Inside the sealed SF6 tank of a 24 kV switch, a shaft raises and lowers three contact rods through this crank, which swings 60° to either side of horizontal and must move its pin 69.3 mm up or down each way. The shaft is 20 mm in diameter; measured from a shoulder on it, two flats 14 mm apart, level when the crank is horizontal, run 7.4 mm to its end, which takes an M8 screw with a 24 mm washer, and the insulating yoke of the rods begins at 9.5 mm, to one side of this screw. The yoke is driven by a pin with a 10.03 mm shank, and the strongest drive spring gives off 51 J over 60°, a mean of 51/1.05 = 49 N m, with shocks on top; the crank is earthed but works near live parts, can never be serviced, and 3,000 of it are made a year.

A stroke of 69.3 mm in 60° fixes the pin at 69.3/sin 60° = 80 mm from the shaft. Everything else lies in one plane, so the crank is laser cut from S355 plate, with the pin hole reamed to 10 mm for a press fit. Tumbling rounds the edges, which face live parts, and zinc protects the steel.

The plate is 8 mm thick. That is 0.6 mm more than the flats are long, so a screw in the shaft's end clamps the crank against the shoulder and not the shaft's own end. It also leaves 1.5 mm to the yoke.

At their ends the flats carry 49,000 × 3/(2 × 7.1² × 7.4) = 197 MPa, a little over half the yield, which leaves room for shocks. The arm is 26 mm wide: 610 N at the pin, 69 mm from where the arm leaves the boss, gives 610 × 69/901 = 47 MPa. The boss is widened to 34 mm, which keeps 6.9 mm of steel round the shaft's hole.

CAD program (CadQuery, mm):

```python
"""Tank crank."""

import cadquery as cq

HOLE_GAP = 0.1
CRANK_R = 80
CRANK_T = 8
CRANK_FLATS = 14
SHAFT_D = 20
PIN_D = 10


def flatted(d, flats, height):
    """A round with two flats along x."""
    return (
        cq.Workplane("XY")
        .circle(d / 2)
        .extrude(height)
        .intersect(cq.Workplane("XY").rect(d + 2, flats).extrude(height))
    )


arm = (
    cq.Workplane("XY")
    .center(CRANK_R / 2, 0)
    .slot2D(CRANK_R + 26, 26)
    .extrude(CRANK_T)
)

result = (
    cq.Workplane("XY")
    .circle(17)
    .extrude(CRANK_T)
    .union(arm)
    .cut(flatted(SHAFT_D + HOLE_GAP, CRANK_FLATS + HOLE_GAP, CRANK_T))
    .cut(cq.Workplane("XY").center(CRANK_R, 0).circle(PIN_D / 2).extrude(CRANK_T))
)
```
